Our robot's gripper should come off as a unit for cleaning, without disturbing the arm's tool face. Design the adapter that stays behind on the arm.

Arm side, with the tool face as zero: ISO 9409-1-50-4-M6, a 63 mm pilot standing 3 mm proud of a 76 mm shoulder, four M6 threads on a 50 mm circle, and a 6 mm dowel on that circle midway between two of them, reaching 9.5 mm out. Gripper side: a flat disc, 80 mm across and 5 mm thick, with a 36 mm spigot 2.5 mm long and two holes for M5 screws on a 71 mm circle, square to the dowel's radius. The disc has a 6.1 mm hole for the dowel too.

The gripper holds 3 kg at 159 mm from the tool face, and the last joint can twist with 20 N m. Expect splashes. 200 a year.

The centring faces are round and share one axis, so I turn the plate from 6061 bar and then drill and tap it. It is painted black on the outside of its rim only: the centring faces, the flat seats and all holes are masked, because a coat of paint there would jam the fits or tilt the plate.

The plate is 5 mm thick over the tool face, just 80 mm across like the gripper's disc. Four countersunk M6 screws hold it, because the disc has to lie flat on top. A 36 mm bore takes the spigot, and a 6.1 mm hole lets the dowel through to key the gripper as well. At 20 N m the dowel carries 20 / 0.025 = 800 N, or 28 MPa in shear.

Five millimetres is little thread for M5. So the rim reaches 2.8 mm down round the 63 mm pilot, which centres the plate and gives the two M5 holes 7.8 mm of thread. The rim stops 0.2 mm above the arm's shoulder, so the plate seats on the tool face alone.

The part in CadQuery (millimetres):

```python
"""Tool plate. Stays on the arm's tool face, which is z = 0. The whole gripper comes off it by the two M5 screws."""

import cadquery as cq

CLEARANCE = {2: 2.4, 2.5: 2.9, 3: 3.4, 4: 4.5, 5: 5.5, 6: 6.6, 8: 9, 10: 11}
LEAD_IN = 0.5
EASE = 0.3
SUNK = 0.1  # a countersunk head under its face


def sink_d(m):
    return 2.24 * m + 2 * SUNK  # ISO 10642


TOOL_PILOT = 63
TOOL_CIRCLE = 50
COUPLING_D, TOOL_PLATE_T, COUPLING_CIRCLE, COUPLING_PILOT = 80, 5, 71, 36


plate = (
    cq.Workplane("XY")
    .circle(COUPLING_D / 2)
    .circle(COUPLING_PILOT / 2)
    .extrude(TOOL_PLATE_T)
    .faces("<Z")
    .workplane(origin=(0, 0, 0))
    .circle(COUPLING_D / 2)
    .circle(TOOL_PILOT / 2)
    .extrude(2.8)
)
plate = plate.faces(">Z").edges().chamfer(EASE)
plate = plate.faces("<Z").edges().chamfer(LEAD_IN)

plate = (
    plate.faces(">Z")
    .workplane(origin=(0, 0, 0))
    .polarArray(TOOL_CIRCLE / 2, 45, 360, 4)
    .cskHole(CLEARANCE[6], sink_d(6), 90)
)
plate = (
    plate.faces(">Z")
    .workplane(origin=(0, 0, 0))
    .pushPoints([(0, TOOL_CIRCLE / 2)])
    .hole(6.1)
)
result = (
    plate.faces(">Z")
    .workplane(origin=(0, 0, 0))
    .pushPoints([(COUPLING_CIRCLE / 2, 0), (-COUPLING_CIRCLE / 2, 0)])
    .hole(5)
)
```
